- First guide for a strip's edge at the start of a lifting rail, one on each side of the die. Both places must take the same part.
- Strip: stainless, 2 mm thick and 520 mm wide. It slides on the rail's top, and is to have 0.25 mm of play a side.
- Datum: the guiding line, 260.25 mm from the die's centre.
- The strip must be held down at its edge, and must find its way in if it arrives a few millimetres high or to one side.
- A pad above pushes the rail down through this guide. The rail's spring stands 26 mm outside the line, and resists with up to 1.6 kN.
- Room outward: 74 mm, to a screw in the rail. Room along the rail: 61 mm, from the rail's end to the next guide; the spring stands 26 mm from that end. The rail is 30 mm thick.
- Two a year; oily, with constant rubbing.

Two jobs meet here: guiding an edge, and taking a push over the spring. The guide is a block 59 x 56 mm and 20 mm high, reaching 50 mm outward from the guiding line, so the spring lies close to its middle and the push hardly tips it.

A lip reaches 9 mm over the strip with a 4 mm gap, twice the sheet's thickness. At each end the gap opens to 9 mm and the guiding face flares by 3 mm, both over 12 mm, to catch a stray strip. Because both ends are alike, the same part turned round serves the other side.

O1 is milled, hardened to about 55 HRC and ground, since a sheet edge would soon groove soft steel. Two M8 screws lie 2 mm below the top, clear of the pad. Two 8 mm dowels on the other diagonal hold the guide once it is set to the strip. A short groove beside each screw tells it from a dowel.

The part in build123d (millimetres):

```python
"""Head guide."""

from collections import namedtuple
from build123d import *

Thread = namedtuple("Thread", "pitch clear bore head key")
METRIC = {
    5: Thread(0.8, 5.5, 10, 8.5, 4), 6: Thread(1, 6.6, 11, 10, 5), 8: Thread(1.25, 9, 15, 13, 6),
    10: Thread(1.5, 11, 18, 16, 8), 12: Thread(1.75, 13.5, 20, 18, 10), 16: Thread(2, 17.5, 26, 24, 14),
    20: Thread(2.5, 22, 33, 30, 17), 30: Thread(3.5, 33, 48, 45, 22),
}
Fix = namedtuple("Fix", "size length seat screws dowel dowels", defaults=(0, ()))
CORNER_BEVEL = 3
ROOT_R = 0.5  # inside corners and grinding reliefs of hardened pieces
FLIP = Rot(180, 0, 0)
SIDES = (1, -1)


def along(*ys, x=0):
    return [(x, y) for y in ys]


def span(x0, x1, y0, y1):
    return [(x0, y0), (x1, y0), (x1, y1), (x0, y1)]


STRIP_GAP = 4
WITNESS_W = 3
WITNESS_DEPTH = 0.5
SHORT_WITNESS = 6  # on the smaller pieces it ends this far beyond the counterbore
GUIDE_H, GUIDE_LEAD, SCOOP_R, JACK_THREAD, GUIDE_WITNESS_TURN = 20, (12, 5), 25, 10, 225
GUIDE_FLARE, GUIDE_RELIEF, GUIDE_POCKET_R = 3, 0.6, 4  # lead-in of a guiding face, depth of the relief under some other guides, and corner radius of both
Guide = namedtuple("Guide", "length lip back fix jacks scoops relief", defaults=((), (), 0))
GUIDES = {
    "Right entry guide": Guide(243, 7, 52, Fix(10, 25, 9, along(-106, 22, 105, x=35), 10, along(-82, 82, x=35)), along(-59, 60, x=35), [(-98, 10, 13)], 22),
    "Right trim guide": Guide(190, 7, 52, Fix(10, 25, 9, along(-81, 0, 81, x=35), 10, along(-58, 58, x=35)), along(-36, 36, x=35), (), 22),
    "Left entry guide": Guide(238, 9, 42, Fix(10, 25, 9, along(-103, 103, x=28), 10, along(-80, x=28) + along(82, x=30)), (), [(-6, 88, 30)], 5),
    "Left trim guide": Guide(140, 11, 49, Fix(10, 25, 9, along(-51, 51, x=26), 10, along(-28, 28, x=26)), (), [(-95, -36, 15)], 5),
    "Head guide": Guide(56, 9, 50, Fix(8, 20, 10, [(16, -13), (38, 13)], 8, [(16, 13), (38, -13)])),
    "Neck guide": Guide(112, 10, 22, Fix(8, 20, 10, along(-24, 24, x=11), 8, along(-43, 43, x=11)), (), [(-45, -19, 9.5), (19, 45, 9.5)]),
    "Short guide": Guide(100, 10, 34, Fix(10, 25, 9, along(-33, 33, x=19), 10, along(-11, 11, x=19))),
    "Rail guide": Guide(130, 10, 34, Fix(10, 25, 9, along(-50, 50, x=19), 10, along(-26, 26, x=19)), along(0, x=19)),
    "Long guide": Guide(256, 10, 34, Fix(10, 25, 9, along(-110, 0, 110, x=19), 10, along(-86, 86, x=19)), along(-60, 60, x=19)),
}


def on(z, points, dy=0):
    """Places at height z, each from x, y and perhaps a turn."""
    return [Location((x, y + dy, z), (0, 0, turn[0] if turn else 0)) for x, y, *turn in points]


def spots(places, points):
    return [at * Pos(x, y) for at in places for x, y in points]


def wall(origin, normal):
    """A place on an upright face: z out of it, y up."""
    return Plane(origin, x_dir=Vector(0, 0, 1).cross(Vector(normal)), z_dir=normal).location


def witness_reach(fix):
    return METRIC[fix.size].bore / 2 + SHORT_WITNESS


def screw_holes(fix, top, places=(Location(),), dowels=True, root=0):
    """Counterbored screw holes and reamed dowel holes through a piece of that height."""
    thread, tops = METRIC[fix.size], [at * Pos(0, 0, top) for at in places]
    bores(spots(tops, fix.screws), thread.clear, top)
    if top > fix.seat:
        bores(spots(tops, fix.screws), thread.bore, top - fix.seat, root)
    if dowels:
        bores(spots(tops, fix.dowels), fix.dowel, top)


def hollow(floor, depth, root):
    """The room over a pocket's floor, with a radius where floor and wall meet."""
    with BuildPart() as room:
        raise_up(floor, depth)
        if root:
            fillet(room.edges().group_by(Axis.Z)[0], root)
    return room.part


def sink(places, shape, depth, root=0):
    """A pocket of that shape under each place."""
    room = Pos(0, 0, -depth) * hollow(shape, depth, root)
    with Locations(*places):
        add(room, mode=Mode.SUBTRACT)


def bores(places, d, depth, root=0):
    if places:
        sink(places, openings([(0, 0, d, d)], 0), depth, root)


def outline(points, radius=0):
    with BuildSketch() as shape:
        with BuildLine():
            Polyline(*points, close=True)
        make_face()
        if radius:
            fillet(shape.vertices(), radius)
    return shape.sketch


def openings(rows, radius):
    """Rounded openings (x, y, width, length); one as long as it is wide is round."""
    with BuildSketch() as shape:
        for x, y, w, l in rows:
            with Locations((x, y)):
                Circle(w / 2) if w == l else RectangleRounded(w, l, radius)
    return shape.sketch


def raise_up(sketch, height, z=0, mode=Mode.ADD):
    extrude(Pos(0, 0, z) * sketch, height, dir=(0, 0, 1), mode=mode)


def cut_up(sketch, height, z=0):
    raise_up(sketch, height, z, Mode.SUBTRACT)


def bevelled(w, l, bevel):
    with BuildSketch() as shape:
        Rectangle(w, l)
        chamfer(shape.vertices(), bevel)
    return shape.sketch


def short_witnesses(fix, top, turn):
    """A short groove from each screw, in the direction of that turn."""
    length = witness_reach(fix) - WITNESS_W / 2
    with BuildSketch() as groove:
        SlotCenterPoint((length / 2, 0), (0, 0), WITNESS_W)
    sink(on(top, [(x, y, turn) for x, y in fix.screws]), groove.sketch, WITNESS_DEPTH)


def guide_plan(g):
    return Pos((g.back - g.lip) / 2, 0) * bevelled(g.lip + g.back, g.length, CORNER_BEVEL)


def strip_gap(g):
    """The room under a guide's lip, seen from the strip; it flares at both ends."""
    end, (length, rise) = g.length / 2, GUIDE_LEAD
    half = [(end - length, STRIP_GAP), (end + length, STRIP_GAP + 2 * rise), (end + length, -GUIDE_H)]
    return outline(half + [(-u, z) for u, z in reversed(half)])


def guide_scoops(g):
    return [outline(span(-g.lip - 2 * min(depth, SCOOP_R), depth - g.lip, y0, y1), min(depth, SCOOP_R)) for y0, y1, depth in g.scoops]


def guide_pockets(g):
    """Under a guide, with their depths: the lead-in at each end of the guiding face, and a relief that only some other guides have."""
    end, length, inside = g.length / 2, GUIDE_LEAD[0], -g.lip - 2 * GUIDE_POCKET_R
    lead = [(-GUIDE_FLARE, end - 2 * length), (2 * GUIDE_FLARE, end + length), (inside, end + length), (inside, end - 2 * length)]
    pockets = [([(x, way * y) for x, y in lead], STRIP_GAP) for way in SIDES]
    if g.relief:
        pockets.append((span(inside, g.relief, -end - length, end + length), GUIDE_RELIEF))
    return [(outline(points, GUIDE_POCKET_R), depth) for points, depth in pockets]


name = "Head guide"

g = GUIDES[name]
with BuildPart() as p:
    raise_up(guide_plan(g), GUIDE_H)
    sink([wall((-g.lip, 0, 0), (-1, 0, 0))], strip_gap(g), g.lip, ROOT_R)
    for room, depth in guide_pockets(g):
        sink([FLIP], FLIP * room, depth, ROOT_R)
    for scoop in guide_scoops(g):
        cut_up(scoop, GUIDE_H)
    screw_holes(g.fix, GUIDE_H, root=ROOT_R)
    short_witnesses(g.fix, GUIDE_H, GUIDE_WITNESS_TURN)
    bores(on(GUIDE_H, g.jacks), JACK_THREAD, GUIDE_H)

result = p.part
```
